The front of an outdoor robot needs one cover that holds its headlamps and distance sensors.

It sits on a flat 3 mm panel that leans 18°, foot further back. Datum: panel face on the midline; x sideways, y up the panel, z out of it.

- Four M5 screws at x ±85, y ±23, into nuts behind the panel.
- Two ultrasonic sensors at x ±45, looking level and straight ahead: body 18 mm, 14 long, front collar 21 mm. Cable holes at y 21.
- Two lamps, 24 × 58 × 4 mm, near x ±137, y 16, turned about 22° outward. Cable holes at x ±131.
- The panel spans x ±180 and ends at y −60.
- Nothing may stand more than 33 mm ahead of the datum, measured level, or it would hit a wall before the bumper has fully yielded.
- Rain and sun; no structural load.
- 150 a year.

Sensors 18° off the panel's normal and lamps turned 22° to each side point in several directions. A mould would need slides for them, which 150 pieces a year do not repay. Powder-printed PA12, painted against the sun, makes them all in one piece.

The cover is a hollow hood, 330 × 125 mm, with 2.5 mm walls and an open back for the cables. It rises 22 mm from the panel, 22.6 mm at the sensors, and its foremost edge is 31 mm ahead of the datum.

Solid material stands only where something is held. Posts of 16 mm reach the panel at each screw, so tightening does not bend the hood; the heads sit in pockets, 6 mm above the panel. Each sensor has an 18.2 mm hole with a 21.4 mm recess for its collar. The hood's sloping face alone would carry only the upper third of the collar, and leave the lower edge 3 mm clear. So the 24 mm boss round each hole stands out to the level of the seat, up to 3.3 mm proud of the face, and carries the collar all round. The lamps lie in 4 mm pockets, flush with the hood's slanted ends, with room for sealant round them; only their upper inner corners stand proud of the front face, by up to 1.8 mm.

The part in FreeCAD (millimetres):

```python
"""Fascia."""

import math
import FreeCAD as App
import Part
from FreeCAD import Vector

FLIP = App.Placement(Vector(0, 0, 0), App.Rotation(Vector(1, 0, 0), 180))
SIDES = (1, -1)  # left, right
CLEAR = {3: 3.4, 4: 4.5, 5: 5.5, 6: 6.6, 8: 8.4}  # clearance holes


def sin(degrees):
    return math.sin(math.radians(degrees))


def cos(degrees):
    return math.cos(math.radians(degrees))


def tan(degrees):
    return math.tan(math.radians(degrees))


def pos(x, y, z):
    return App.Placement(Vector(x, y, z), App.Rotation())


def frame(origin, z_dir):
    x_dir = Vector(0, 1, 0)
    return App.Placement(origin, App.Rotation(x_dir, z_dir.cross(x_dir), z_dir, "ZXY"))


FORMED_STRAY = 0.12  # of the face of a formed sheet that is off the tool
CREASE_Z, NOSE_X = 403, 417
SKIRT_LEAN = -18  # degrees from upright


def on_facet(z, along):
    """A frame on the nose facet, its z outward and its y uphill; along is y."""
    spot = Vector(NOSE_X - tan(SKIRT_LEAN) * (z - CREASE_Z), along, z)
    return frame(spot, Vector(cos(SKIRT_LEAN), 0, sin(SKIRT_LEAN)))


END_SCREWS = [(z, s * 85) for z in (322, 278) for s in SIDES]
FASCIA_Z, FASCIA_HALF, FASCIA_SIDE = 300, 165, 22
FASCIA_PROFILE = [(-60, 0), (-56, 13), (-7, 22), (54, 15), (65, 0)]  # up the nose, out from it
FASCIA_SEAT = 6
SONAR_SEAT = 7
SONAR_D = 18
NOSE_SONAR = (403, 45, 320)
LAMP, LAMP_AT = (24, 58, 4), (137, 16)


def pin(diameter, length, at):
    """The room of a round hole that goes in from the frame at."""
    cylinder = Part.makeCylinder(diameter / 2, length)
    cylinder.Placement = at * FLIP
    return cylinder


def block(length, width, height, bottom, at):
    """A box centred on the z axis of the frame at, from bottom up."""
    box = Part.makeBox(length, width, height, Vector(-length / 2, -width / 2, bottom))
    box.Placement = at
    return box


NOSE_AT = [on_facet(z, y) for z, y in END_SCREWS]
FASCIA_AT = on_facet(FASCIA_Z, 0) * pos(0, 0, FORMED_STRAY / 2)


def fascia_body(inset):
    length = FASCIA_HALF + 10
    profile = FASCIA_PROFILE[::-1] + [(FASCIA_PROFILE[0][0], -10), (FASCIA_PROFILE[-1][0], -10)]
    points = [Vector(-length, y, z) for y, z in profile]
    face = Part.Face(Part.makePolygon(points + points[:1]))
    if inset:
        face = face.makeOffset2D(-inset, 2)
    body = face.extrude(Vector(2 * length, 0, 0))

    # front view, with the sloping sides
    half = FASCIA_HALF - inset
    peak = 2 + FASCIA_HALF * tan(FASCIA_SIDE) - inset / cos(FASCIA_SIDE)
    edge = peak - half * tan(FASCIA_SIDE)
    outline = [(-half, 0), (half, 0), (half, edge), (0, peak), (-half, edge)]
    points = [Vector(x, -100, z) for x, z in outline]
    front = Part.Face(Part.makePolygon(points + points[:1])).extrude(Vector(0, 200, 0))
    return body.common(front)


NOSE_SONAR_AT = [frame(Vector(NOSE_SONAR[0], s * NOSE_SONAR[1], NOSE_SONAR[2]), Vector(1, 0, 0)) for s in SIDES]
LAMP_FRAMES = [
    pos(s * LAMP_AT[0], LAMP_AT[1], 2 + (FASCIA_HALF - LAMP_AT[0]) * tan(FASCIA_SIDE))
    * App.Placement(Vector(0, 0, 0), App.Rotation(Vector(0, 1, 0), s * FASCIA_SIDE))
    * pos(0, 0, -LAMP[2])
    for s in SIDES
]

screws, sonars = [[FASCIA_AT.inverse() * at for at in places] for places in (NOSE_AT, NOSE_SONAR_AT)]

fascia = fascia_body(0).cut(fascia_body(2.5))
bosses = [pin(16, 30, at * FLIP) for at in screws]
bosses += [block(LAMP[0] + 5, LAMP[1] + 5, 2 * LAMP[2] - 2, 1 - LAMP[2], at) for at in LAMP_FRAMES]
fascia = fascia.fuse(bosses).common(fascia_body(0))
collars = [pin(SONAR_D + 6, 15, at * pos(0, 0, SONAR_SEAT)) for at in sonars]  # stand out of the sloping face, to carry the whole collar
fascia = fascia.fuse(collars).removeSplitter()

holes = []
for at in LAMP_FRAMES:
    holes.append(block(LAMP[0] + 0.6, LAMP[1] + 0.6, 10, 0, at))
    holes.append(pin(6, 9, at * pos(0, 0, 4.5)))
for at in screws:
    holes.append(pin(CLEAR[5], 30, at * FLIP))
    holes.append(pin(11, 30, at * pos(0, 0, FASCIA_SEAT) * FLIP))
for at in sonars:
    holes.append(pin(SONAR_D + 0.2, 20, at * pos(0, 0, SONAR_SEAT)))
    holes.append(pin(SONAR_D + 3.4, 10, at * pos(0, 0, SONAR_SEAT) * FLIP))
fascia = fascia.cut(holes).removeSplitter()

result = fascia
Part.show(result)
```
